An operator closes the vise of a benchtop band saw with this wheel, which needs 4.3 N·m at full clamping force. It sits on an 11.95 mm shaft that ends 27 mm beyond the hub's inner face and has a flat centred at 9 mm, with a 24 mm spring washer behind the hub; it also carries a revolving grip, 13 mm wide at its foot, on an M6 stud 9 mm long. The end of the saw's base lies 5 mm behind the hub's inner face and its lower edge 58 mm below the shaft's axis, so fingers need room between rim and base; the wheel is used indoors, and 2,000 are needed a year.

The hand needs leverage and room. With the grip at a radius of 41 mm, 4.3 N·m takes 4.3 / 0.041 = 105 N. The wheel's 100 mm diameter leaves 8 mm above the base's lower edge.

The web is a cone, not a flat disc. It carries the round 13 mm rim outward until nearly 40 mm is free between rim and base, and fingers can close round it.

Gravity die casting in A356 gives this dished shape and a smooth rim in one step, and leaves little to machine: the hub's face, the bore, the grip's seat and two M6 threads. The hub is about 28 mm across, so the spring washer bears fully on it, and its set screw meets the shaft's flat 9 mm from the face.

The grip's boss ends 2.5 mm above the rim, so that the grip turns without rubbing. A 6 mm rib ties this boss to the hub, where the hand's force enters.

The model, in build123d:

```python
"""Hand wheel."""

from math import radians, tan
from build123d import *

X, Y, Z = Vector(1, 0, 0), Vector(0, 1, 0), Vector(0, 0, 1)
CUT = Mode.SUBTRACT
DRAFT, BLEND = 1.5, 3
LEAN_STOCK = 2
JOURNAL_D = 12
HUB_L = 27
HUB_SCREW_Z = 9
HAND_D = 100
HAND_RIM = 13
HAND_REACH = 41
GRIP_R = 41
GRIP_Z = 50


def aim(at, way, across=None):
    """The place at a point whose z axis points along way."""
    way = Vector(way).normalized()
    return Plane(at, across or (Y.cross(way) if abs(way.Y) < 0.9 else way.cross(Z) * way.Y), way).location


def point(frame, x=0, y=0, z=0):
    return (frame * Pos(x, y, z)).position


def way_of(frame, way=Z):
    return point(frame, *way) - frame.position


def outline(*corners):
    """A sketch through corners (x, y) or (x, y, radius)."""
    area = sum(a[0] * b[1] - b[0] * a[1] for a, b in zip(corners, corners[1:] + corners[:1]))
    with BuildSketch(mode=Mode.PRIVATE) as sketch:
        Polygon(*[c[:2] for c in corners[:: 1 if area > 0 else -1]], align=None)
        for corner in corners:
            if len(corner) == 3 and corner[2]:
                fillet(sketch.vertices().sort_by_distance((*corner[:2], 0))[0], corner[2])
    return sketch.sketch


def prism(sketch, zs, mode=Mode.ADD, on=Location(), taper=0):
    """Extrudes a sketch from one height to another in the frame on."""
    extrude(on * Pos(0, 0, zs[0]) * sketch, abs(zs[1] - zs[0]), way_of(on) * (1 if zs[1] > zs[0] else -1), taper=taper, mode=mode)


ALONG_X = Plane.YZ.location  # sketches in y and z


def side_prism(sketch, ys, mode=Mode.ADD, on=Location()):
    """Extrudes a sketch in x and z along y."""
    prism(sketch, (-ys[1], -ys[0]), mode, on * Plane.XZ.location)


def rib(sketch, ys, on=Location()):
    """Extrudes a sketch in x and z along y; from ys at its top, both flanks widen by the draft."""
    box = sketch.bounding_box()
    lean = (box.size.Y + 2) * tan(radians(DRAFT))
    with BuildPart(mode=Mode.PRIVATE) as web:
        side_prism(sketch, (ys[0] - lean, ys[1] + lean), on=on)
        flanks = outline((ys[0] - lean, box.min.Y - 1), (ys[0], box.max.Y + 1), (ys[1], box.max.Y + 1), (ys[1] + lean, box.min.Y - 1))
        prism(flanks, (box.min.X - 1, box.max.X + 1), Mode.INTERSECT, on * ALONG_X)
    add(web.part)


def sharp_edges(part, hollow):
    """The inside corners of a part, or its ridges."""
    normals = {}
    for face in part.faces():
        for edge in face.edges():
            normals.setdefault(edge, []).append(face.normal_at(edge @ 0.5))
    sharp = {edge: pair[0] - pair[1] for edge, pair in normals.items() if len(pair) == 2 and pair[0].dot(pair[1]) < 0.9}
    return ShapeList(edge for edge, across in sharp.items() if part.solid().is_inside(edge @ 0.5 + across * 0.05) == hollow)


def inside_corners(part):
    return sharp_edges(part, hollow=True)


def machined(at, way):
    """Takes off all stock beyond a face."""
    split(bisect_by=Plane(at, z_dir=way), keep=Keep.BOTTOM)


def boss(d, at, way, length, mode=Mode.ADD, on=Location(), tip=None):
    with Locations(on * aim(at, way)):
        if tip is None:
            Cylinder(d / 2, length, align=(Align.CENTER, Align.CENTER, Align.MIN), mode=mode)
        else:
            Cone(d / 2, tip / 2, length, align=(Align.CENTER, Align.CENTER, Align.MIN), mode=mode)


def bore(d, at, way, depth, on=Location(), tip=None):
    boss(d, at, way, depth, CUT, on, tip)


def turned(*corners, mode=Mode.ADD):
    """Revolves corners (r, z) or (r, z, radius) about z."""
    revolve(Plane.XZ * outline(*corners), Axis.Z, mode=mode)


def hand_wheel_casting():
    rim = (HAND_D - HAND_RIM) / 2
    with BuildPart() as wheel:
        turned((0, -LEAN_STOCK), (14, -LEAN_STOCK, 1), (15, 21, 4), (rim, HAND_REACH - 3), (rim - 5, HAND_REACH + 1.5), (13, HUB_L + 1, 4), (0, HUB_L + 1))
        with Locations((0, 0, HAND_REACH)):
            Torus(rim, HAND_RIM / 2)
        fillet(inside_corners(wheel.part), BLEND)
        with BuildPart() as spoke:
            rib(outline((12, HUB_L - 2), (GRIP_R, HAND_REACH - 2), (GRIP_R, HAND_REACH + 5), (14, HUB_L + 4, 2.5)), (-3, 3))
            fillet([edge for edge in spoke.edges().filter_by(Axis.Y, reverse=True) if edge.center().X < GRIP_R - 1], 1.8)
            boss(15, (GRIP_R, 0, HAND_REACH - 5), Z, GRIP_Z + LEAN_STOCK - HAND_REACH + 5, tip=14)
            fillet(inside_corners(spoke.part), 2)
        fillet(inside_corners(wheel.part), 1.5)
    return wheel.part


with BuildPart() as wheel:
    add(hand_wheel_casting())
    machined((0, 0, 0), -Z)
    machined((0, 0, GRIP_Z), Z)
    bore(6, (GRIP_R, 0, GRIP_Z), -Z, 18)
    bore(JOURNAL_D, (0, 0, 0), Z, HAND_REACH)
    bore(6, (0, 0, HUB_SCREW_Z), X, 16)

result = wheel.part
```
